Two of these, one left and one right, hang a 32 inch screen on a robot's chest bracket: 200 a year. Datum: the middle of the mounting pattern on the screen's back; x across, z up along the screen, y away from its back.

- Screen: 8.75 kg, with M6 threads at (±100, ±100) on a flat back.
- Bracket: two side faces at x = ±75, facing outward, starting 5 mm behind the screen. Each has two M6 threads at y = 18, z = ±45.
- The screen is hung by two people with both parts already on it. The last screws must be reached from the sides.
- Guests push with up to 100 N at the top of the picture, 349 mm above the datum.
- Leads leave the screen's back near the middle, within x = ±32.
- Hidden but touched in service; indoors.

Each side needs one face on the screen and one at right angles on the bracket, so the part is an angle. I laser-cut it from 2.66 mm steel and bend it once. Tumbling takes the sharp edges off, since hands reach in here, and powder coat covers it. The same piece, turned half round, serves the other side.

It is 228 mm long, 14 mm beyond the screen's holes at each end. One leg lies on the screen from x = 75.5 to 114. The other stands 30 mm out, outside the bracket's face, so its screws go in from the side.

That second leg stands at x = 75.5, which leaves a gap of 0.5 mm to the bracket on each side. At x = 75 there would be none: the pair would stand 150 mm apart on the screen, the bracket is 150 mm wide, and about 0.1 mm of powder coat on each rail would make it tight. The play in the screen's holes, 0.3 mm a side, can be used up by errors in the bends, and then the screen wouldn't go on. The side screws draw the gap shut.

The push gives 100 x 0.349 = 35 N m, or 17.5 a rail. At the screen's holes, 200 mm apart, that is 87 N, plus 25 N of direct push. At a lever of 24.5 mm, over about 50 mm of sheet, it bends the leg with some 47 MPa, against 235 for the steel.

The model, in OpenSCAD:

```openscad
// Screen rail. An angle on one pair of the screen's VESA holes.

$fn = 96;

GA12 = 2.66;
CLEAR_6 = 6.6;
VESA = 200;  // VESA 200 x 200, M6
RAIL_X = 75;
RAIL_DEPTH = 30;
RAIL_HOLE = 18;
RAIL_PITCH = 90;
RAIL_GAP = 0.5;  // from the bracket's side, at RAIL_X, to the rail: room for powder coat and errors in the bends
SIDES = [1, -1];
eps = 0.01;

t = GA12;
half = VESA / 2 + 14;
leg = RAIL_X + RAIL_GAP;

function arc(centre, r, from, to, steps = 24) =
    [for (i = [0 : steps])
        let (a = from + (to - from) * i / steps)
        centre + r * [cos(a), sin(a)]];

// Sheet of thickness t, bent square, with an inner radius of t.
module angle_profile() {
    bend = [leg + 2 * t, 2 * t];
    polygon(concat(
        [[half, 0], [half, t]],
        arc(bend, t, 270, 180),
        [[leg + t, RAIL_DEPTH], [leg, RAIL_DEPTH]],
        arc(bend, 2 * t, 180, 270)
    ));
}

module drill(d, depth) {
    translate([0, 0, -eps])
        cylinder(d = d, h = depth + 2 * eps);
}

module rail() {
    difference() {
        translate([0, 0, -half])
            linear_extrude(height = 2 * half)
                angle_profile();

        for (s = SIDES) {
            translate([VESA / 2, 0, s * VESA / 2])
                rotate([-90, 0, 0])
                    drill(CLEAR_6, t);
            translate([leg, RAIL_HOLE, s * RAIL_PITCH / 2])
                rotate([0, 90, 0])
                    drill(CLEAR_6, t);
        }
    }
}

rail();
```
